At both ends of two vertical guide rails, something must keep the runner from leaving the rail and hold a rubber buffer in its way. The rail is 15 mm wide and 15 high on a flat aluminium column, whose wall is 8 mm thick from 6 mm inboard to 12 mm outboard of the rail's axis; the runner's end face reaches 16.5 mm to each side of that axis and from 4.3 to 26.8 mm above the column, and at the end of travel it stands 7.3 mm short of the rail's end. The buffer is 10 mm in diameter and 8 mm long with an 8 mm M4 stud. If the lift's motor drives down at its peak, each stop takes about 320 N; 160 are needed a year, for left and right, top and bottom.

One shape should serve all four corners. A plain block of 6061 does: flat bar of 10 by 25 mm, sawn 14 mm long, drilled, tapped and tumbled.

It stands 0.7 mm beyond the rail's end, so the 8 mm buffer just meets the runner at the end of travel. The buffer sits 13.5 mm outboard of the rail's axis and 10 mm above the column. There it clears the rail's side by 1 mm and still faces the runner. Its M4 thread goes right through the 10 mm, so the buffer can be screwed in from either face, and the same block works at top and bottom.

Two 4.5 mm holes, 9 mm apart, put M4 screws into the thick part of the column's wall. The push tips the block with 320 × 10 = 3.2 N m. Over the 5 mm from the screws to the block's edge that is 640 N, or 320 N a screw. The buffer also sits 11.5 mm outboard of the screws' middle, so the push turns the block: 320 × 11.5 / 9 = 409 N on each screw, and with its half of the push, 160 N, the outer one takes 569 N sideways. Both are little for M4.

The part in build123d (millimetres):

```python
"""End stop. Shuts a rail's end, and holds a buffer in the rail block's way.

X runs along the rail, Y outboard from a line 6 mm outboard of the rail's axis, and Z away from the column's face.
"""

import math
from collections import namedtuple
from build123d import *

BUFFER_AT = (7.5, 10)
END_STOP = (10, 25, 14)
END_STOP_SCREWS = [(0, -8.5), (0, 0.5)]
METRIC = {2: (0.4, 2.4, 3.8, 1.5), 2.5: (0.45, 2.9, 4.5, 2), 3: (0.5, 3.4, 5.5, 2.5), 4: (0.7, 4.5, 7, 3), 5: (0.8, 5.5, 8.5, 4), 6: (1, 6.6, 10, 5), 8: (1.25, 9, 13, 6)}
CUT = Mode.SUBTRACT


def point(axis, along, u, v):
    """The point at `along` on an axis; u, v are the other two coordinates in the order x, y, z."""
    return Vector({"x": (along, u, v), "y": (u, along, v), "z": (u, v, along)}[axis])


def block(x, y, z, mode=Mode.ADD):
    with Locations(tuple(sum(span) / 2 for span in (x, y, z))):
        Box(*(abs(span[1] - span[0]) for span in (x, y, z)), mode=mode)


def both(half):
    return -half, half


Drilling = namedtuple("Drilling", "at along d depth tap thread sink ream blind", defaults=(0, 0, 0, False, False))


def plain(d, axis, face, to, spots, sink=0, ream=False, blind=False):
    """Drilled holes from a face down to a depth."""
    return [Drilling(point(axis, face, *s), point(axis, math.copysign(1, to - face), 0, 0), d, abs(to - face), sink=sink, ream=ream, blind=blind) for s in spots]


def clear(m, axis, face, to, spots, sink=0):
    return plain(METRIC[m][1], axis, face, to, spots, sink)


def tapped(m, axis, face, to, spots, blind=False):
    pitch = METRIC[m][0]
    return [h._replace(tap=m, thread=h.depth, depth=h.depth + 3 * pitch * blind) for h in plain(m - pitch, axis, face, to, spots, blind=blind)]


def drill(holes):
    tools = []
    for h in holes:
        mouth = Plane(h.at, z_dir=h.along)
        if h.depth > h.thread:
            tools.append(Solid.make_cylinder(h.d / 2, h.depth, mouth))
        if h.tap:
            tools.append(Solid.make_cylinder(h.tap / 2, h.thread, mouth))
        if h.blind and not (h.tap or h.ream):
            tools.append(Solid.make_cone(h.d / 2, 0, 0.3 * h.d, mouth.offset(h.depth)))
        if h.sink:
            tools.append(Solid.make_cone(h.sink / 2, h.d / 2, (h.sink - h.d) / 2, mouth))
    add(tools, mode=CUT)


END_STOP_HOLES = clear(4, "z", END_STOP[2], 0, END_STOP_SCREWS) + tapped(4, "x", *both(END_STOP[0] / 2), [BUFFER_AT])

with BuildPart() as stop:
    block(both(END_STOP[0] / 2), both(END_STOP[1] / 2), (0, END_STOP[2]))
    drill(END_STOP_HOLES)

result = stop.part
```
